- Backbone of an exoskeleton's back unit: ties the pelvic beam to the wearer's corset and shoulders, and carries batteries and boards.
- Datum: middle of the beam's front face; x sideways, z up.
- Beam: M5 threads at (±90, ±37.5). Two horns rise from it, outer faces at x = ±106.8, each with M4 threads at z = 67 and 93, 14 and 28 mm behind the datum face.
- In front, flat against the wearer: corset screws at (±44, 96 and 226), shoulder yoke at (±60, 380) and (±88, 404), belt screws at (±93, 103 and 125).
- Behind: two packs of 70 × 38 × 112 mm at (±64, 158), boards from z = 250 to 395, cover posts at (±88, 66 and 320), cable clips on M3 threads at (±17, 125) and (±16, 110).
- A braking resistor, 100 × 30 mm, needs a metal heat sink above the packs.
- Load: both hips' peak torque, 254 N m fore and aft.
- 100 a year.

The 254 N m decides the shape. A flat 3 mm sheet 220 mm wide would see about 770 MPa. Folding its sides back into flanges, 39 mm deep overall, brings that to about 97 MPa, and to roughly 150 through the horn screws' holes. 5052-H32 yields at about 195 and folds well.

One laser-cut blank with two bends, at 7 mm outside radius, does it without tooling. The flanges lie on the horns, where four M4 screws a side pass the torque in. They stop short of both ends of the sheet. The resistor bolts inside the left flange, which spreads its heat.

Screws for the cover posts are countersunk in front, flush on the wearer's side, and those for the belt behind, under the packs. Pressed-in nuts, studs and standoffs hold corset, yoke, packs and boards, because 3 mm is thin for loaded threads.

A 160 × 76 mm window over the beam and fifteen 20 mm holes under the lowest board save mass away from the flanges.

The part in CadQuery (millimetres):

```python
"""Back frame, drawn where it stands on the wearer: z is the height over the floor, the wearer faces -y, and +x is the left.

The brief's datum, the middle of the beam's front face, lies at (0, 121, 970).
"""

import cadquery as cq

PELVIS_Z, BACK_Y = 970, 121  # height of the pelvic beam's middle, and its front face
CLEARANCE = {2: 2.4, 3: 3.4, 4: 4.5, 5: 5.5, 6: 6.6}
CLIP_REACH = 9
BEAM_DEPTH = 36
BACK_SCREWS = [(x, z) for x in (-90, 90) for z in (-37.5, 37.5)]
BACK_T, BACK_HALF, BACK_BOTTOM, BACK_TOP = 3, 110, 922, 1384
BACK_BEND = 7  # outer radius of the sheet's bends
HORN_SCREWS = [(y, z) for y in (14, 28) for z in (67, 93)]
BACK_LID_Y = 179
BACK_LID_BOTTOM = 1013
RESISTOR_AT = (141, 1314)
RESISTOR_HOLES = (-44, 44)
BACK_WINDOW, BACK_VENT_D, BACK_VENTS = (160, 76), 20, [(26 * k, z) for k in range(-2, 3) for z in range(1226, 1280, 26)]  # for lightness: over the beam's wall, and under the power board
LID_POSTS = [(x, z) for x in (-88, 88) for z in (1036, 1290)]
PACK_X = 64
PACK_Z = 1128
PACK_SCREW = 70
BACK_CLIP, SWITCH_CLIP = (8, 1095), (25, 1080)
BOARDS = {"Power board": ((0, 1252), (160, 60)), "Controller": ((-40, 1332), (84, 64)), "Computer": ((46, 1332), (66, 56))}  # middle, size
CORSET_SCREWS = [(x, z) for x in (-44, 44) for z in (1066, 1196)]
WAIST_Z = 1084
BELT_CLAMP_X = 93
BELT_SCREW_Z = (-11, 11)
YOKE_Z = 1362
YOKE_FIXINGS = ((60, -12), (88, 12))


def countersunk(body, plane, points, d):
    """Countersunk screw holes through the sheet, from a plane on the face that takes the heads."""
    return (
        body.copyWorkplane(cq.Workplane(plane))
        .pushPoints(points)
        .cskHole(CLEARANCE[d], 2.24 * d, 90, depth=BACK_T)  # ISO 10642
    )


def board_holes(name):
    width, height = BOARDS[name][1]
    return [(u * (width / 2 - 4), v * (height / 2 - 4)) for u in (-1, 1) for v in (-1, 1)]


STANDOFFS = [(x - u, z + v) for name, ((x, z), _) in BOARDS.items() for u, v in board_holes(name)]
PACK_SCREWS = [(s * PACK_X, PACK_Z + t * PACK_SCREW) for s in (1, -1) for t in (1, -1)]
YOKE_SCREWS = [(s * x, YOKE_Z + z) for s in (1, -1) for x, z in YOKE_FIXINGS]
BACK_CLIP_SCREWS = [(s * (x + reach), z) for s in (1, -1) for (x, z), reach in ((BACK_CLIP, CLIP_REACH), (SWITCH_CLIP, -CLIP_REACH))]
BACK_FRONT = BACK_Y - BACK_T
FLANGE_HOLES = [(BACK_Y + y, PELVIS_Z + z) for y, z in HORN_SCREWS]
RESISTOR_SCREWS = [(RESISTOR_AT[0], RESISTOR_AT[1] + z) for z in RESISTOR_HOLES]
BELT_SCREWS = [(s * BELT_CLAMP_X, WAIST_Z + z) for s in (1, -1) for z in BELT_SCREW_Z]

# the bent sheet
inner_bend = BACK_BEND - BACK_T
frame = (
    cq.Workplane("XY", origin=(0, 0, BACK_BOTTOM))
    .moveTo(-BACK_HALF, BACK_Y + BEAM_DEPTH)
    .vLineTo(BACK_FRONT + BACK_BEND)
    .tangentArcPoint((BACK_BEND, -BACK_BEND))
    .hLineTo(BACK_HALF - BACK_BEND)
    .tangentArcPoint((BACK_BEND, BACK_BEND))
    .vLineTo(BACK_Y + BEAM_DEPTH)
    .hLineTo(BACK_HALF - BACK_T)
    .vLineTo(BACK_Y + inner_bend)
    .tangentArcPoint((-inner_bend, -inner_bend))
    .hLineTo(-BACK_HALF + BACK_BEND)
    .tangentArcPoint((-inner_bend, inner_bend))
    .vLineTo(BACK_Y + BEAM_DEPTH)
    .close()
    .extrude(BACK_TOP - BACK_BOTTOM)
)

for low, high in ((BACK_BOTTOM - 10, BACK_LID_BOTTOM + 6), (BACK_TOP - 16, BACK_TOP + 10)):  # the flanges stop short of both ends
    frame = frame.cut(
        cq.Workplane("XZ")
        .pushPoints([(side * BACK_HALF, (low + high) / 2) for side in (1, -1)])
        .rect(20, high - low)
        .extrude(-BACK_LID_Y)
        .edges("|Y")
        .fillet(2)
    )

for side in (1, -1):
    flange = cq.Plane(origin=(side * BACK_HALF, 0, 0), xDir=(0, side, 0), normal=(side, 0, 0))
    frame = countersunk(frame, flange, [(side * y, z) for y, z in FLANGE_HOLES], 4)
frame = countersunk(frame, cq.Plane.named("YZ", (BACK_HALF, 0, 0)), RESISTOR_SCREWS, 4)
frame = countersunk(frame, cq.Plane.named("ZX", (0, BACK_Y, 0)), [(z, x) for x, z in BELT_SCREWS], 4)
front = cq.Plane.named("XZ", (0, BACK_FRONT, 0))
frame = countersunk(frame, front, LID_POSTS, 4)

frame = frame.cut(
    cq.Workplane("XZ")
    .center(0, PELVIS_Z + 3)
    .rect(*BACK_WINDOW)
    .extrude(-BACK_Y)
    .edges("|Y")
    .fillet(12)
)

for spots, d in (([(x, PELVIS_Z + z) for x, z in BACK_SCREWS], CLEARANCE[5]), (STANDOFFS, 4.2), (CORSET_SCREWS + YOKE_SCREWS, 5.4),
                 (PACK_SCREWS, 4), (BACK_CLIP_SCREWS, 3), (BACK_VENTS, BACK_VENT_D)):
    frame = frame.copyWorkplane(cq.Workplane(front)).pushPoints(spots).hole(d, BACK_T)

result = frame
```
